In a toy hand that a child wears on the forearm, two of these tie the arm rest to the back plate above it. The datum is the middle of a slot in the back plate, 14.92 × 2.92 mm with its length along the hand; the arm rest's top lies 15 mm under that plate and has a slot of 8.92 × 2.92 mm, centred 1.5 mm further back, both plates are 3 mm thick, and a cross wall stands 8 mm ahead of the datum. Four fingers pulling 15 N each can press the plates together with 30 N at each piece, which is fitted by bare hands, indoors, 60,000 times a year.

The piece keeps two plates 15 mm apart and must also hold them together, so it is a small board with a tab at each end. I laser-cut it from 3 mm plywood, which the 2.92 mm slots grip.

The body is 18 mm wide. In front it is flush with the upper tab, which leaves 0.5 mm to the cross wall. The upper shoulder is therefore all at the rear, 3 mm long: 30 N on 3 × 3 mm is 3.3 MPa. The 9 mm lower tab sits under the middle of the body, with a 4.5 mm shoulder on each side.

Both tabs are 3 mm long and end flush with the plates. Their corners have 0.5 mm lead-ins for a child's aim. A barb of 0.15 mm on each edge brings the grip to 0.38 mm, so no glue is needed.

The model, in CadQuery:

```python
"""Stay: x runs forward from the middle of the back plate's slot, y up from that plate's top, and z from one face of the board."""

import cadquery as cq

BOARD = 3  # the sheets are sorted to within 0.1, and the laser cuts to within 0.1
BARB, BARB_L = 0.15, 1.2  # on both edges of a tab: they bring the grip there to 0.38, and to 0.18 at the loose limit
LEAD_IN = 0.5  # on the corners of each tab
TAB = 15
TENON = 9  # the lower tab
ARM_TOP = -18
UP = 0
DOWN = 180


def both_edges(edge):
    return [*edge, *[(-x, y) for x, y in reversed(edge)]]


def tab(x, y, width, way=UP, reach=BOARD):
    """A tab that rises from (x, y), with lead-ins and barbs."""
    w, middle = width / 2, BOARD / 2
    edge = [(w, 0), (w, middle - BARB_L / 2), (w + BARB, middle), (w, middle + BARB_L / 2), (w, reach - LEAD_IN), (w - LEAD_IN, reach)]
    return (
        cq.Workplane("XY", origin=(x, y, 0))
        .transformed(rotate=(0, 0, way))
        .polyline(both_edges(edge))
        .close()
        .extrude(BOARD)
    )


result = (
    cq.Workplane("XY", origin=(-TAB / 2 - BOARD, ARM_TOP, 0))
    .box(TAB + BOARD, -BOARD - ARM_TOP, BOARD, centered=False)
    .union(tab(0, -BOARD, TAB))
    .union(tab(-BOARD / 2, ARM_TOP, TENON, DOWN))
)
```
